Design the part that closes each end of a grapple's jaw pivot and keeps the pin from wandering out. The pin is 69.8 mm across and ends 2.7 mm inside the outer face of a boss with a 70 mm bore and 96 mm outside; it has a central M16 thread, 38 deep. A 10 mm dowel, half in the pin and half in the boss, lies 3.1 mm below that face and must stay in as well. Side thrust from the shells goes into shims, not here. Rubble scrapes along the outside. With four in a grapple, 600 are made a year.

The cap must hold the pin without clamping the boss, or its screw would pull the frame's sides inward. A pilot 69.8 across and 3 mm long goes into the bore and seats on the pin's end. That leaves the flange 0.3 mm clear of the boss. The pilot also covers the inner half of the dowel, so the dowel cannot come out.

The flange is 80 mm across: 5 mm more than the bore all round, which stops the pin, and within the boss's 96. It is 8 mm thick. A 62 mm step brings the middle to 14 mm, deep enough for a 9 mm recess that hides over half of the screw's 16 mm head from rubble.

Every feature is round and on one axis, so it is turned from C45 bar in two set-ups. The edges that face outward have 1 mm chamfers.

The part in OpenSCAD (millimetres):

```openscad
// Pin cap.

$fn = 180;

PLAY = 0.1;
LEAD_IN = 1;
CLEAR = 17.5;  // M16
PIVOT_D = 70;
CAP_D = 80;
CAP_T = 8;
CAP_STEP_D = 62;
CAP_STEP = 6;
CAP_RECESS_D = 42;
CAP_RECESS = 9;
CAP_PILOT = 3;

top = CAP_T + CAP_STEP;
pilot_r = (PIVOT_D - 2 * PLAY) / 2;

module cap() {
    rotate_extrude()
        polygon([
            // pilot
            [CLEAR / 2, -CAP_PILOT],
            [pilot_r - LEAD_IN, -CAP_PILOT],
            [pilot_r, -CAP_PILOT + LEAD_IN],
            [pilot_r, 0],
            // flange
            [CAP_D / 2, 0],
            [CAP_D / 2, CAP_T - LEAD_IN],
            [CAP_D / 2 - LEAD_IN, CAP_T],
            // step
            [CAP_STEP_D / 2, CAP_T],
            [CAP_STEP_D / 2, top - LEAD_IN],
            [CAP_STEP_D / 2 - LEAD_IN, top],
            // recess for the screw head
            [CAP_RECESS_D / 2 + LEAD_IN, top],
            [CAP_RECESS_D / 2, top - LEAD_IN],
            [CAP_RECESS_D / 2, top - CAP_RECESS],
            [CLEAR / 2, top - CAP_RECESS]
        ]);
}

cap();
```
